- Job: centre two swivel discs on each other, and press them together when a lever screw is tightened from below.
- Datum: the sliding face between the discs, on the swivel axis.
- Both discs have a 40 mm bore. The lower one's recess ends in a floor 11 mm under the datum; the upper one's top seat lies 20 mm above it and is 69 mm across.
- Lever screw: M16, coming up through the floor, its tip 27 mm above the datum.
- A 5 mm dowel stands 7 mm out of the floor, 14 mm off the axis, to stop rotation.
- Room above the seat: 70 mm diameter.
- Pull about 4 kN; the upper disc turns 90° round the part when loosened.
- 400 a year, greased.

This is a king pin and a nut in one, so everything lies on one axis and it is turned from C45 in one piece.

The shank is 39.96 mm in the 40 mm bores, close enough to centre the discs and still let them turn. Floor and seat are 31 mm apart. I make the shank 30 mm, so it hangs 1 mm clear of the floor and all the pull reaches the upper disc.

The flange is 60 mm across, which leaves 5 mm all round in the space above, and 10 mm thick. It bears on a ring of about 1,500 mm²: 4,000 / 1,500 = 2.7 MPa, low enough for a greased face that turns when the lever is loosened.

The M16 thread runs right through. A 5.2 mm hole, 8 mm deep, drops over the dowel with play, so the nut can move down as it tightens but can't turn. The shank's leading edge is chamfered to find the bores.

The part in FreeCAD (millimetres):

```python
"""Clamp nut. King pin of the swivel: the lock screw draws its flange down on the upper ring.
z = 0 is the shank's lower end, 10 mm under the sliding face between the discs."""

import FreeCAD as App
import Part
from FreeCAD import Vector

PLAY = 0.04
LEAD_IN = 0.5
RING_T = 16
PILOT_H = 4
KING_D = 40
KING_FLOOR = 5
NUT_FLANGE, NUT_FLANGE_T, NUT_PIN_R = 60, 10, 14

NUT_SHANK = 2 * RING_T + PILOT_H - KING_FLOOR - 1
top = NUT_SHANK + NUT_FLANGE_T
shank_r = (KING_D - PLAY) / 2

lead_in = Part.makeCone(shank_r - 0.5, shank_r, LEAD_IN)
shank = Part.makeCylinder(shank_r, NUT_SHANK - LEAD_IN, Vector(0, 0, LEAD_IN))
flange = Part.makeCylinder(NUT_FLANGE / 2, NUT_FLANGE_T - 1, Vector(0, 0, NUT_SHANK))
rim = Part.makeCone(NUT_FLANGE / 2, NUT_FLANGE / 2 - 1, 1, Vector(0, 0, top - 1))
nut = lead_in.multiFuse([shank, flange, rim]).removeSplitter()

# M16 through the axis
thread = Part.makeCylinder(8, top + 2, Vector(0, 0, -1))

# Blind pin hole, ending in the drill's point
pin_d, pin_depth = 5.2, 8
pin_hole = Part.makeCylinder(pin_d / 2, pin_depth + 1, Vector(NUT_PIN_R, 0, -1))
point = Part.makeCone(pin_d / 2, 0, 0.3 * pin_d, Vector(NUT_PIN_R, 0, pin_depth))

result = nut.cut(thread).cut(pin_hole.fuse(point)).removeSplitter()
Part.show(result)
```
